We need the sliding spindle of a small tailstock, with a fixed point for 60 degree centre holes (pilots from 1 mm). Work turns on it slowly, greased, among chips. All positions are from the middle of the feed wheel, in the housing.

It slides 20 mm; the point's end runs from 68 to 88 mm ahead. A 16 mm bore guides it from 5 to 51 mm ahead, and a 12 mm bush from 31 to 43 mm behind, each with 0.03 mm play. The feed wheel is 10 mm wide, tapped M14 x 1.5. The spindle enters from the front, through the wheel.

A fixed 4 mm dog, 27 mm behind on the far side, reaches to 3.7 mm from the axis. It must stop rotation and end the stroke both ways. A 3.5 mm flat screw tip, 28.5 mm ahead on the near side, locks the spindle with 1,500 N.

Loads at the point are 500 N endwise and 300 N sideways.

At full reach the point overhangs the bore by 37 mm, so 300 N makes 11.1 N m there, and at most about 50 N/mm², in the 11.8 mm thread relief. Wear matters more than strength. I use 42CrMo4, turned, with the point induction hardened and then ground together with the journals. The thread stays soft.

The sizes step down toward the rear: a 15.97 mm journal, the M14 thread, then an 11.97 mm tail that passes through the thread of the wheel. The tail is long enough to keep 9 mm in the bush when the point is fully out.

The keyway is 24 mm long, the stroke plus the dog's 4 mm, and its round closed ends act as the stops. It is 4.1 mm wide for a free slide.

A flat 0.6 mm deep and 25 mm long keeps any burr from the lock screw below the bore. The tip stays 0.75 mm inside its ends at both limits of travel.

CAD program (CadQuery, mm):

```python
"""Spindle."""

from math import radians, tan
import cadquery as cq

FEED_BACK, FEED_OUT = 12, 8
JOURNAL_PLAY = 0.03
BORE_D = 16  # reamed through the housing in one pass, ahead of the wheel and behind it
TAIL_D = 12
POINT_X, POINT_ANGLE, POINT_FLAT = 80, 60, 0.7  # for centre holes to DIN 332 A
FEED_D = 14
SHOULDER_X, RELIEF_W, RELIEF_D, THREAD_END, TAIL_END = 18, 3.15, 11.8, -12, -48
CENTRE_DEPTH = 3  # centre hole in the tail
FLAT_DEPTH, FLAT_RUNOUT = 0.6, 2.5  # keeps the lock screw's burr off the bore, runs out at the shoulder and never passes the bore's mouth
KEY_X, KEYWAY_W, KEYWAY_DEPTH = -27, 4.1, 2.5
DOG_D = 4
LOCK_X = 28.5
CHAMFER = 0.5
STROKE = FEED_BACK + FEED_OUT
STROKE_MID = (FEED_BACK - FEED_OUT) / 2
KEYWAY_L, KEYWAY_FLOOR = STROKE + DOG_D, TAIL_D / 2 - KEYWAY_DEPTH
FLAT_L, FLAT_FLOOR = STROKE + 2 * FLAT_RUNOUT, BORE_D / 2 - FLAT_DEPTH
JOURNAL_R, TAIL_R = (BORE_D - JOURNAL_PLAY) / 2, (TAIL_D - JOURNAL_PLAY) / 2
POINT_SLOPE = tan(radians(POINT_ANGLE / 2))
CONE_X = POINT_X - (JOURNAL_R - POINT_FLAT / 2) / POINT_SLOPE

crest, relief = FEED_D / 2, RELIEF_D / 2
spindle = (
    cq.Workplane("XY")
    .polyline([
        (TAIL_END + CENTRE_DEPTH, 0), (POINT_X, 0), (POINT_X, POINT_FLAT / 2), (CONE_X, JOURNAL_R),
        (SHOULDER_X + CHAMFER, JOURNAL_R), (SHOULDER_X, JOURNAL_R - CHAMFER),
        (SHOULDER_X, relief), (SHOULDER_X - RELIEF_W, relief), (SHOULDER_X - RELIEF_W, crest),
        (THREAD_END + crest - TAIL_R, crest), (THREAD_END, TAIL_R),
        (TAIL_END + CHAMFER, TAIL_R), (TAIL_END, TAIL_R - CHAMFER),
        (TAIL_END, CENTRE_DEPTH * POINT_SLOPE),
    ])
    .close()
    .revolve(360, (0, 0, 0), (1, 0, 0))
)

# Keyway, whose ends stop the stroke
keyway = (
    cq.Workplane("XZ", origin=(KEY_X + STROKE_MID, KEYWAY_FLOOR, 0))
    .slot2D(KEYWAY_L, KEYWAY_W)
    .extrude(-KEYWAY_DEPTH)
)

# Flat for the lock screw
flat = (
    cq.Workplane("XZ", origin=(LOCK_X + STROKE_MID, -FLAT_FLOOR, 0))
    .rect(FLAT_L, BORE_D)
    .extrude(FLAT_DEPTH)
)

result = spindle.cut(keyway).cut(flat)
```
